- Datum: the end face of an air bar's housing, with the air duct's axis as origin (y across, z up).
- Job: join the electrodes on the bar's two sides to one return lead.
- Electrodes: each ends in a stainless tail, 4 mm high, centred at z −0.5, which lies over the link and reaches inward to y ±10.7 from a bend that starts at y ±13.7. Keep the link inside the bend.
- Duct seal: the end cap has a wall round its gasket, 20.8 × 19.8 mm with 7.4 mm corners. Stay outside it.
- Cap screws: 2.9 mm, at y ±11.5, z 9; the cap clamps the link.
- Return lead: M3 ring lug, screw and nut at y 0, z 26.5.
- Keep clear of a separately earthed rail above z 33, and inside the housing's sides at y ±16.
- Carries 1 mA at most; 0 to 50 °C.
- Quantity: 5,000 a year.

One flat plate does the work of two leads and a splice. It is blanked and pierced from 0.46 mm stainless 304, which spot-welds to the stainless tails.

The shape is an arch. Two legs run down beside the duct seal to the tails, each giving a 2.8 mm wide weld pad. Between them the edge slopes past the gasket's wall with at least 0.3 mm to spare, so the seal never sits on the plate.

Above the legs the link widens to 31 mm and takes the two cap screws in 3.4 mm holes, which locate it as the cap clamps it. A third hole takes the return lug's M3 screw. The top edge ends 1.5 mm below the rail, so the electrodes' current can't leak into the rail's earth. Corners are rounded by 1 mm.

The model, in build123d:

```python
"""Earth link. X is the brief's y, and Y its z plus 15.5: the origin lies 15.5 mm below the duct's axis. Z points away from the housing."""

from build123d import *

ROOF = 24.5
CLEAR_D = 3.4
SCREW_Y = 11.5
LOW_Z = 10.8
DUCT_SCREWS = [(side * SCREW_Y, z) for z in (LOW_Z, ROOF) for side in (-1, 1)]
STRIP_Z = 15
STRIP_T = 0.46
TAIL_W = 4
TAIL_Y = 10.7
LINK_Y, LEG_Y, LEG_TOP, ARCH_Y, LINK_ARCH, LINK_TOP, EARTH_Z = 15.5, 13.5, 21, 5.5, 27, 47, 42
LINK_FOOT = STRIP_Z - TAIL_W / 2
LINK_HALF = [(LINK_Y, LINK_TOP), (LINK_Y, LEG_TOP), (LEG_Y, LEG_TOP - 2), (LEG_Y, LINK_FOOT), (TAIL_Y, LINK_FOOT), (TAIL_Y, LEG_TOP), (ARCH_Y, LINK_ARCH)]
LINK_CORNERS = LINK_HALF[::-1] + [(-y, z) for y, z in LINK_HALF]
LINK_HOLES = DUCT_SCREWS[2:] + [(0, EARTH_Z)]

with BuildPart() as link:
    with BuildSketch() as blank:
        Polygon(*LINK_CORNERS, align=None)
        fillet(blank.vertices(), 1)
        with Locations(LINK_HOLES):
            Circle(CLEAR_D / 2, mode=Mode.SUBTRACT)
    extrude(amount=STRIP_T)

result = link.part
```
